- Right-hand end of a valve manifold on 35 x 7.5 mm rail (centre y 37): shuts the galleries and wiring duct, joins both exhausts, clamps the rail.
- Datum: x from joint face, y from port face, z from rail underside.
- Neighbour's seal loops (y, z): exhausts 15–26, 22–28 and 44.7–51.2, 19–28; supply 30.7–38.7, 15.5–28; duct 51.2–89, 19–28.5.
- 3 mm pegs at (16.2, 4.7), (91.5, 4.2).
- A 5 mm pin head at (48.8, 15), x 4.6–5.9, pulls 390 N on a rear-entry wedge, 1 in 10, 7.4 mm high. Drawn back 6 mm, it must stay open.
- 13.4 mm plugs at x 8.15, z 12.5 (exhaust) and 28.5 (supply), clipped from above at y 9.
- Screwed cover, 16 mm wide, at z 39.5.
- Steel bar, 10 x 5.5 mm, on the rail at x 22.2; M4 screws, 7 mm heads, y 5.8 and 84.7.
- These screws draw steel jaws, 10 mm wide, up under the rail's flanges. The rear jaw's underside is at z 2.7; loosened, it slides back 2.2 mm. Two 2.9 mm tapping screws, y 31 and 43, fix the bar from below.
- 0.7 MPa, tested at 1.05; 20,000 a year.

The block must hold air, carry a 390 N latch and clamp to the rail. At 20,000 a year I mould it in PBT with 30% glass.

The tool opens along the stack, so the galleries are blind cores. Supply and rear exhaust end at a 1.8 mm outer wall. The front exhaust stops 6 mm deep, because the supply port's passage runs behind it. Supply lies between the exhausts, so a chamber under the cover joins them above it.

The wedge's channel enters from the rear. Its near wall carries the 1 in 10 taper and is 3.0 mm thick at the pin. A moulded finger holds the drawn latch.

The rear peg hole is round, 3.15 mm; the front one is a 3.5 mm slot, so small errors in peg spacing don't bind.

In the foot, 7.5 mm holes let the 7 mm screw heads down onto the steel bar, which keeps their preload off the PBT. Cored pockets even out the walls.

The part in CadQuery (millimetres):

```python
"""End block."""

import cadquery as cq
from math import radians, tan

DRAFT, EDGE_R, CORE_R, WALL = 0.5, 0.4, 0.6, 2.3
SLOPE = tan(radians(DRAFT))
PILOT_D = 2.3
SCREW_L = 9.5
RAIL_W = 35
RAIL_H = 7.5
RAIL_T = 1.5
RAIL_Y = 37
RAIL_PLAY = 0.25
RAIL_FRONT, RAIL_BACK = RAIL_Y - RAIL_W / 2 - RAIL_PLAY, RAIL_Y + RAIL_W / 2 + RAIL_PLAY
FLANGE_Z = RAIL_H - RAIL_T
HOOK_L, HOOK_Z, TILT = 3, FLANGE_Z - RAIL_PLAY, tan(radians(10))  # the base tilts on and off about the front flange
DEPTH = 95
BASE_Z = 1.3
NOSE_Y = 13.5
NOSE_Z = 3.5
TOWER_W, TOWER_Z, FOOT_W, FOOT_Z = 16.3, 39.5, 30.3, 19.5
HEEL_Y = (94.9, 92.7)  # the foot's rear face, at its root and its tip
MAIN_Z = (12.5, 28.5)
PEGS = ((16.2, 4.7), (91.5, 4.2))
PEG_L = 3
PEG_HOLE_D = 3.15
PEG_SLOT_L = 3.5
PAWL_POCKET, REAR_POCKETS = (59.2, 75.7, 3.3, 17.5), ((90.4, 93.2, 7.5, 19), (90.4, 93.2, 20.5, 28.5))
COMMON_POCKETS = (PAWL_POCKET, (77.4, 88.4, 3.3, 17.5), REAR_POCKETS[0])
TOWER_POCKETS = ((11.4, 13.4, 19.2, 21.8), (16.5, 29.2, 17, 20.5), (54, 57.5, 9.5, 17.5), *COMMON_POCKETS)
ATTIC_POCKETS = ((1.5, 6.8, 36.3, 38.3), (70.7, 75.5, 30, 36.5), (79.5, 92.7, 30, 37.2))
END_RISER = (40.2, 43.2, 17, 26.5)
POCKET_L = TOWER_W - 1.8
VALVE_Y = 34.7
PORT_PITCH = 7
PORT_Y = {number: VALVE_Y + k * PORT_PITCH for k, number in enumerate((3, 2, 1, 4, 5), -2)}
LAND = 1.5
Y1, Y2, Y3, Y4, Y5, Y6, Y7 = 15, 26, VALVE_Y - 4, VALVE_Y + 4, VALVE_Y + 10, 51.2, 89
Z1, Z2, Z3, Z4, DUCT_Z = 19, 15.5, 22, 28, (19, 28.5)
MAIN = dict(od=13.4, ring=9, cord=1.5, length=13.9, floor=14.4)
PLAY = 0.2
RING_DEPTH = 0.75
CLIP_D = 1
CLIP_Y = 9
CLIP_DEPTH = 1.2
CLIP_ROOM = 5.9
SHOULDER_Y = 10.5
COVER_SCREW_Y = (18.5, 60.5)
RIM = 2.8
SILENCER_Y = (15.8, 68.7)
SILENCER_Z = 32
SUMP_Z = 29.5
FOOT_HOLE_X, FOOT_HOLE_Y, FOOT_HOLE_D = 22.2, (5.8, 84.7), 7.5
CLAMP_W = 10
CLAMP_Y = (2.1, 91.5)
WAIST_T = 2.5
BAR_SCREW_Y, FOOT_ROOF_Z, FLOOR_Y = (RAIL_Y - 6, RAIL_Y + 6), 17.5, 58
JAW_Z = (3.1, 2.7)
DRAW_Y = 48.8
DRAW_Z = 15
PIN_D = 5
HEAD_X = 4.6
HEAD_T = 1.3
LATCH_T = 2
LATCH_H = 7.4
WEDGE_T = 1.6
TAPER = 0.1
FORK_L = 2.8
TAKE_UP = 1.3
LATCH_PLAY = 0.15
PAWL_Y, PAWL_Z, PAWL_T, PAWL_W, PAWL_H, DETENT = 72.6, 9.4, 1.1, 5, 1.35, 0.55
BOARD_Y = (Y6 + LAND, Y7 - LAND)
BOARD_GRIP = 0.8


def rect(u0, u1, v0, v1):
    return [(u0, v0), (u1, v0), (u1, v1), (u0, v1)]


def around(u, v, width, height):
    return rect(u - width / 2, u + width / 2, v - height / 2, v + height / 2)


GALLERY_3, GALLERY_1, GALLERY_5 = rect(Y1, Y2, Z3, Z4), rect(Y3, Y4, Z2, Z4), rect(Y5, Y6, Z1, Z4)
DUCT = rect(BOARD_Y[0] + BOARD_GRIP, BOARD_Y[1] - BOARD_GRIP, DUCT_Z[0] + LAND, DUCT_Z[1] - LAND)
CLAMP_ROOM = (FOOT_HOLE_X - CLAMP_W / 2 - 0.4, FOOT_HOLE_X + CLAMP_W / 2 + 0.4)
PAST_HEAD = HEAD_X + HEAD_T + 0.3 + LAND
REAR = cq.Plane.named("XZ", (0, DEPTH, 0))


def side(x):
    return cq.Plane.named("YZ", (x, 0, 0))


def level(z):
    return cq.Plane.named("XY", (0, 0, z))


def outline(points, inset, z):
    """The corners of an anticlockwise polygon at height z, each side moved in by the inset."""
    corners = []
    for i, (x, y) in enumerate(points):
        (x0, y0), (x1, y1) = points[i - 1], points[(i + 1) % len(points)]
        a, b = cq.Vector(y0 - y, x - x0, 0).normalized(), cq.Vector(y - y1, x1 - x, 0).normalized()
        corners.append(cq.Vector(x, y, z) + (a + b) * (inset / (1 + a.dot(b))))
    return corners


def drafted(points, plane, depth, inset=0, radius=CORE_R):
    """A prism with rounded corners that narrows with the draft as it leaves the plane."""
    root, tip = outline(points, inset, 0), outline(points, inset + abs(depth) * SLOPE, depth)
    walls = [[root[i - 1], root[i], tip[i], tip[i - 1]] for i in range(len(points))]
    faces = [cq.Face.makeFromWires(cq.Wire.makePolygon(loop, close=True)) for loop in (root, tip, *walls)]
    form = cq.Workplane(obj=cq.Solid.makeSolid(cq.Shell.makeShell(faces)))
    return form.edges("not #Z").fillet(radius).val().moved(cq.Location(plane))


def turned(profile):
    return cq.Workplane("XZ").polyline(profile).close().revolve(360, (0, 0, 0), (0, 1, 0)).val()


def pins(places, d, plane, depth):
    """Round drafted pins, d across at the plane."""
    pin = turned([(0, 0), (d / 2, 0), (d / 2 - abs(depth) * SLOPE, depth), (0, depth)])
    return [pin.moved(cq.Location(plane) * cq.Location((x, y, 0))) for x, y in places]


def port(x, z):
    return cq.Location((x, 0, z), (1, 0, 0), -90)


def cartridge_bore(f):
    r, seal = (f["od"] + PLAY) / 2, f["ring"] / 2 + RING_DEPTH * f["cord"]
    return turned([(0, 0), (r + SHOULDER_Y * SLOPE, 0), (r, SHOULDER_Y), (seal + 0.3, SHOULDER_Y),
                   (seal, SHOULDER_Y + 0.6), (seal, f["floor"]), (0, f["floor"])])


def clip_leg(f):
    """From the cartridge's axis to the leg's; the legs pinch the groove."""
    return f["od"] / 2 - CLIP_DEPTH + CLIP_D / 2 - 0.02


def peg_holes(depth):
    """The round hole, at the rear, locates; the front one is a slot."""
    return [drafted(around(*PEGS[0], PEG_SLOT_L, PEG_HOLE_D), side(0), depth, radius=1.4), *pins(PEGS[1:], PEG_HOLE_D, side(0), depth)]


def from_rear(points, y):
    """A core that enters at the rear face and has this outline where it ends, at y."""
    return drafted(points, REAR, DEPTH - y, (y - DEPTH) * SLOPE, 0.3)


def rail_hook(reach):
    """The lip under the front flange, relieved for the tilt."""
    return [(RAIL_FRONT, HOOK_Z), (RAIL_FRONT + reach, HOOK_Z - reach * TILT), (RAIL_FRONT + reach - (HOOK_Z - BASE_Z) * TILT, BASE_Z)]


def latch_way():
    """The latch's channel, whose left wall has the wedge's taper, and a wider way in for its stop and rib."""
    x, top, end, step = (WALL - 0.05, HEAD_X + 0.2), DRAW_Z + LATCH_H / 2 + LATCH_PLAY, DRAW_Y - FORK_L - TAKE_UP, PAWL_POCKET[1] - 0.3
    front, rear = [HEAD_X - WEDGE_T - TAPER * (y - DRAW_Y) for y in (0, DEPTH)]
    right = cq.Workplane("XY").polyline([(front, 0), (TOWER_W, 0), (TOWER_W, DEPTH), (rear, DEPTH)]).close().extrude(TOWER_Z)
    way = from_rear(rect(*x, 2 * DRAW_Z - top, top), end).intersect(right.val())
    return [way, from_rear(rect(x[0] - LATCH_PLAY, x[1] + LATCH_T, PAWL_Z, top + (step - end) * SLOPE + 0.02), step)]


def latch_pawl(plane, depth):
    """A finger that holds the latch open with 3 N and stops it there; it rests unbent."""
    root, top, tip = PAWL_POCKET[0] - 0.5, PAWL_Z + PAWL_H, PAWL_Y + 2
    return drafted([(root, PAWL_Z), (root, PAWL_Z - PAWL_T), (tip, PAWL_Z - PAWL_T), (tip, PAWL_Z), (PAWL_Y + DETENT + 0.3, top),
                    (PAWL_Y + DETENT, top), (PAWL_Y, top - DETENT), (PAWL_Y, PAWL_Z)], plane, depth, radius=0.15)


def pin_hole():
    return pins([(DRAW_Y, DRAW_Z)], PIN_D + 0.4, side(0), HEAD_X + HEAD_T + 0.3)[0]


def tower_front_cores(past_pin):
    """Port 1 leads past gallery 3 to gallery 1; port 3/5 leads past the draw pin to gallery 5."""
    length = MAIN["length"]
    floor = cq.Plane.named("XZ", (0, length, 0))
    return [*[cartridge_bore(MAIN).moved(port(TOWER_W / 2, z)) for z in MAIN_Z],
            *pins([(TOWER_W / 2 + 2.2, MAIN_Z[1] - 1.2)], 5.8, floor, length - Y4 + LAND + 0.4),
            drafted(around(TOWER_W / 2, MAIN_Z[0], 9.4, 4.6), floor, length - Y5 + LAND, radius=1.8),
            drafted(rect(past_pin, TOWER_W / 2 + 4.5, MAIN_Z[0] - 2.2, MAIN_Z[0] + 2.2), floor, length - PORT_Y[5], radius=1.8)]


def tower_top_cores(past_pin):
    """The silencer pocket, which joins both exhaust galleries; the clip's way; screw holes."""
    mid, inner = TOWER_W / 2, TOWER_W - RIM
    pocket = drafted(rect(RIM, inner, *SILENCER_Y), level(TOWER_Z), SUMP_Z - TOWER_Z)
    pocket = pocket.cut(drafted(rect(0, TOWER_W, 0, Y4), level(SUMP_Z), SILENCER_Z - SUMP_Z))
    pocket = pocket.cut(drafted(rect(mid - 2.9, mid + 2.9, COVER_SCREW_Y[0] - 6, COVER_SCREW_Y[0] + 3), level(SUMP_Z), 11, radius=2.5),
                        *pins([(mid, COVER_SCREW_Y[1])], 6, level(SUMP_Z), 11))
    for x0, x1, y0, y1, z in ((RIM + 0.2, mid - 3.1, Y1, Y2, Z4 - LAND - 1), (past_pin - 0.2, inner - 0.2, Y5, Y6, MAIN_Z[0] - 1)):
        pocket = pocket.fuse(drafted(rect(x0, x1, y0 + LAND + 0.2, y1 - LAND - 0.2), level(SILENCER_Z), z - SILENCER_Z)).clean()
    foot_holes = [(FOOT_HOLE_X, y) for y in FOOT_HOLE_Y]
    return [pocket, *pins([(mid, y) for y in COVER_SCREW_Y], PILOT_D, level(TOWER_Z), SILENCER_Z - TOWER_Z),
            drafted(around(mid, CLIP_Y + 1.2, 2 * clip_leg(MAIN), 3.6), level(TOWER_Z), -3),
            *[drafted(around(mid + s * clip_leg(MAIN), CLIP_Y + 0.3, 2.7, 2.2), level(TOWER_Z),
                      MAIN_Z[0] - CLIP_ROOM - TOWER_Z) for s in (-1, 1)],
            *pins(foot_holes, FOOT_HOLE_D + 2 * SLOPE * (TOWER_Z - FOOT_Z), level(TOWER_Z), FOOT_ROOF_Z - TOWER_Z)]


def tower_bottom_cores():
    """The clamp's room, the rail's seat and pockets."""
    roof, drop, bosses = level(FOOT_ROOF_Z), RAIL_H + WAIST_T - FOOT_ROOF_Z, [(FOOT_HOLE_X, y) for y in BAR_SCREW_Y]
    room = drafted(rect(*CLAMP_ROOM, CLAMP_Y[0] - 0.4, FLOOR_Y), level(0), FOOT_ROOF_Z, radius=0.3)
    room = room.cut(*pins(bosses, 6.2, roof, drop), *[drafted(around(*at, CLAMP_W + 3, 1.6), roof, drop) for at in bosses])
    return [room, *pins(bosses, PILOT_D, level(RAIL_H), SCREW_L + 0.6),
            drafted(rect(3, FOOT_HOLE_X, RAIL_FRONT - 0.3, RAIL_BACK + 0.3), level(0), RAIL_H, radius=0.2),
            *[drafted(rect(PEG_L + 1.2, POCKET_L, *y), level(0), 5.9) for y in ((11.6, 17.6), (89.8, 93.4))],
            *[drafted(around(TOWER_W / 2 + s * 5.6, 3.8, 2.6, 4.4), level(0), sum(MAIN_Z) / 2 + 1) for s in (-1, 1)]]


def jaw_way():
    """The clamp goes in here, and its rear jaw slides on the floor."""
    return from_rear(rect(*CLAMP_ROOM, JAW_Z[1] - 0.15, FOOT_ROOF_Z), FLOOR_Y - 1)


def tower(past_pin):
    root, tip = [FOOT_Z - SLOPE * (x - TOWER_W) for x in (0, 2 * FOOT_W)]
    above = (
        cq.Workplane("XZ")
        .polyline([(0, root), (2 * FOOT_W, tip), (2 * FOOT_W, TOWER_Z), (0, TOWER_Z)]).close()
        .extrude(-DEPTH)
    )
    foot = (
        cq.Workplane(level(BASE_Z))
        .polyline([(TOWER_W - 2, 0), (FOOT_W, 0), (FOOT_W, HEEL_Y[1]), (TOWER_W - 2, HEEL_Y[0])]).close()
        .extrude(FOOT_Z)
        .cut(above)
        .edges().filter(lambda edge: edge.Center().x > TOWER_W and edge.Center().z > NOSE_Z)
        .fillet(EDGE_R)
    )
    body = (
        cq.Workplane(level(BASE_Z))
        .rect(TOWER_W, DEPTH, centered=False)
        .extrude(TOWER_Z - BASE_Z)
        .edges("|Z or >Z").fillet(EDGE_R)
    )
    underside = (
        cq.Workplane("YZ")
        .polyline([(0, BASE_Z), (NOSE_Y, BASE_Z), (0, NOSE_Z)]).close()
        .polyline([(RAIL_BACK + HOOK_L, BASE_Z), (RAIL_BACK, HOOK_Z), (RAIL_BACK, RAIL_H), (RAIL_FRONT, RAIL_H), *rail_hook(HOOK_L)]).close()
        .extrude(FOOT_W)
    )
    block = foot.union(body).cut(underside).val()
    block = block.cut(*[drafted(loop, side(0), POCKET_L, LAND) for loop in (GALLERY_1, GALLERY_5)])
    block = block.cut(drafted(GALLERY_3, side(0), 6, LAND), drafted(rect(Y2, Y3, Z3 - 1, Z4), side(0), 6, LAND))
    block = block.cut(*[drafted(points, side(0), POCKET_L) for points in (DUCT, *[rect(*pocket) for pocket in TOWER_POCKETS])])
    return block.cut(*tower_front_cores(past_pin), *tower_top_cores(past_pin), *tower_bottom_cores(), jaw_way()).clean()


def behind_pawl():
    return drafted(rect(PAWL_W, POCKET_L, *PAWL_POCKET[:2]), level(0), PAWL_Z + 3, -0.15)


block = tower(PAST_HEAD)
block = block.cut(*[drafted(rect(*pocket), side(0), POCKET_L) for pocket in (END_RISER, REAR_POCKETS[1], *ATTIC_POCKETS)])
block = block.fuse(latch_pawl(side(PAWL_W), -PAWL_W)).clean()
block = block.cut(*latch_way(), pin_hole(), *peg_holes(PEG_L + 0.3), behind_pawl())
lead_in = turned([(0, 0), (MAIN["od"] / 2 + EDGE_R, 0), (MAIN["od"] / 2, EDGE_R), (0, EDGE_R)])
block = block.cut(*[lead_in.moved(port(TOWER_W / 2, z)) for z in MAIN_Z])

result = cq.Workplane(obj=block.clean())
```
